- Transmits a small motor's torque to the first gear of a mini servo: 4.55 mN m at stall, 20,000 rpm, reversing.
- Datum: the motor's front face, z along the shaft.
- Shaft: plain, Ø0.8, ending at z 2.0. A fixed bush, Ø3, surrounds it up to z 0.6.
- Mating wheel: 42 teeth, module 0.3, 25° pressure angle, 7.25 mm away, z 0.95–1.85; ratio 6 : 1. Its teeth are shifted inward by 0.68 module, to Ø12.76 over the tips, and thinned by a further 0.15 module to make room for a thicker pinion tooth.
- Motor and pinion enter together through a Ø3.01 bore, whose roof is at z 2.15.
- The shaft can be backed up from behind during assembly.
- 20,000 a year.

Seven teeth give the ratio, and leave a root diameter of only 1.56 mm. Round the bore that is 0.39 mm of wall, which must stay tight on a plain shaft. A plastic would creep there, so the pinion is brass.

It is turned and drilled from bar, reamed to 0.78 mm, then hobbed on that bore so the teeth run true to it. The 0.02 mm of interference has to hold 4.55 / 0.4 = 11 N at the shaft's surface.

The teeth are shifted outward by 0.35 module, which thickens their roots. The tips measure 2.88 mm and still pass the 3.01 mm bore. At 1.25 mm long, and flush with the shaft's end, the pinion covers the whole wheel face and stays 0.15 mm off the bush. Tips and bore are chamfered at the motor end.

CAD program (CadQuery, mm):

```python
"""Motor pinion. Brass, pressed on the plain motor shaft; z = 0 is the end toward the motor."""

from math import acos, cos, pi, radians, sin, tan
import cadquery as cq

TOOTH_BREAK = 0.1
MODULE, PINION, SHIFT, THICKER, BACKLASH = 0.3, 7, 0.35, 0.15, 0.04  # 4.3 N at stall
PRESSURE_ANGLE, ADDENDUM, HOB_DEDENDUM = 25, 0.95, 1.25  # the last two in modules
MOTOR_SHAFT_D = 0.8
PINION_L, PINION_PRESS = 1.25, 0.02  # pressed on until flush with the shaft's end


def half_section(*points):
    """Radius and height of a round feature about the upright axis."""
    return cq.Workplane("XZ").polyline(points).close()


def bore(d, mouth, end, lead_in):
    """Half section of a bore with a lead-in at its mouth."""
    step = lead_in if end > mouth else -lead_in
    return half_section((0, mouth), (d / 2 + lead_in, mouth), (d / 2, mouth + step), (d / 2, end), (0, end))


def edge_break(d, z, size):
    """Half section that chamfers a round end: a top end if size is positive, else a bottom end."""
    return half_section((d / 2 - abs(size), z), (d / 2 + abs(size), z), (d / 2 + abs(size), z - 2 * size))


def polar(radius, angle):
    return radius * cos(angle), radius * sin(angle)


def teeth(count, first, dedendum):
    """Involute teeth; the first points at the angle first. Each root is one round, tangent to both flanks, and clears the mating tips."""
    pressure, step = radians(PRESSURE_ANGLE), 2 * pi / count
    pitch = MODULE * count / 2
    base, tip, root = pitch * cos(pressure), pitch + MODULE * (ADDENDUM + SHIFT), pitch - MODULE * (dedendum - SHIFT)
    involute = lambda angle: tan(angle) - angle
    slant = lambda r: acos(min(1, base / r))
    half = lambda r: (pi / 2 + 2 * SHIFT * tan(pressure) + THICKER - BACKLASH / MODULE / 2) / count + involute(pressure) - involute(slant(r))

    def bottom(r):
        """The radius that the round reaches if it leaves the flanks at r."""
        gap = step / 2 - half(r)
        return r * (cos(gap) - sin(gap) * tan(pi / 4 - (gap + slant(r)) / 2))

    foot = min((root + MODULE * k / 100 for k in range(100)), key=lambda r: abs(bottom(r) - root))
    flank = [foot + (tip - foot) * (k / 5) ** 1.5 for k in range(6)]
    profile = cq.Workplane("XY").moveTo(*polar(foot, radians(first) - half(foot)))
    for k in range(count):
        at = radians(first) + k * step
        profile = (
            profile.spline([polar(r, at - half(r)) for r in flank[1:]], includeCurrent=True)
            .lineTo(*polar(tip, at + half(tip)))
            .spline([polar(r, at + half(r)) for r in flank[-2::-1]], includeCurrent=True)
            .threePointArc(polar(root, at + step / 2), polar(foot, at + step - half(foot)))
        )
    return profile.close()


pinion_tip_d = MODULE * (PINION + 2 * (ADDENDUM + SHIFT))

result = (
    teeth(PINION, 90, HOB_DEDENDUM)
    .extrude(PINION_L)
    .cut(edge_break(pinion_tip_d, 0, -TOOTH_BREAK).revolve(360, (0, 0), (0, 1)))
    .cut(bore(MOTOR_SHAFT_D - PINION_PRESS, 0, PINION_L, TOOTH_BREAK).revolve(360, (0, 0), (0, 1)))
)
```
